- Brings the light of a 3 mm LED out through a toy whale's back and seals the lamp's opening into a dry housing.
- Datum: the top of the housing's turret, z = 0, all on one upright axis.
- Turret: 8.0 mm across, bore 5.46 mm; glue joint.
- LED: enters from below, body 3.0 mm, its 3.8 mm flange to rest at z = -2, tip at about z = 2.2.
- Whale's back: 5.9 mm hole, outer skin at z = 7; the light should show from the side as well as from above.
- Children handle it, and it is knocked against pool walls.
- 200,000 a year.

Clear polycarbonate takes the knocks that would crack acrylic, and it moulds in one piece. A flange 7.4 mm across and 1.1 mm thick lies on the turret and sets the height. A 5.4 mm spigot goes 2 mm down the bore and gives the glue a long path. The flange is wider than the hole in the back, so the lens cannot be pulled out through it.

The stem passes the skin with about 0.3 mm clear all round and ends at z = 8, 1 mm proud, with its edge rounded to 1.4 mm. That little dome shows the light sideways and has no corner to catch.

The LED needs a bore only up to z = 2.2, but I run it on to 6.4. Otherwise the stem would be a solid plug 5 mm thick, which sinks and traps bubbles. As it is, the side wall is about 1.1 mm and the top 1.6 mm. The gate is on the flange, out of sight.

The part in build123d (millimetres):

```python
"""Lens. Its flange lies on the lid's turret at z = 0."""

from build123d import *

LENS_D, LENS_TOP, LENS_SEAT_Z, LENS_SPIGOT, LENS_FLANGE_D = 5.4, 65, 57, 2, 7.4  # LENS_TOP and LENS_SEAT_Z are heights above the whale's keel; only their difference is used here
LED_D = 3


def turned(*profile):
    """A solid of revolution about z from (radius, z) corners."""
    with BuildPart() as part:
        with BuildSketch(Plane.XZ):
            with BuildLine():
                Polyline(*profile, close=True)
            make_face()
        revolve(axis=Axis.Z)
    return part.part


top, r = LENS_TOP - LENS_SEAT_Z, LENS_D / 2
with BuildPart() as lens:
    add(turned((LED_D / 2 + 0.08, -LENS_SPIGOT), (r, -LENS_SPIGOT), (r, 0), (LENS_FLANGE_D / 2, 0), (LENS_FLANGE_D / 2, 1.1), (r, 1.1), (r - 0.1, top), (0, top),
               (0, top - 1.6), (LED_D / 2 - 0.02, top - 1.6)))
    fillet(lens.edges().group_by(Axis.Z)[-1], 1.4)

result = lens.part
```
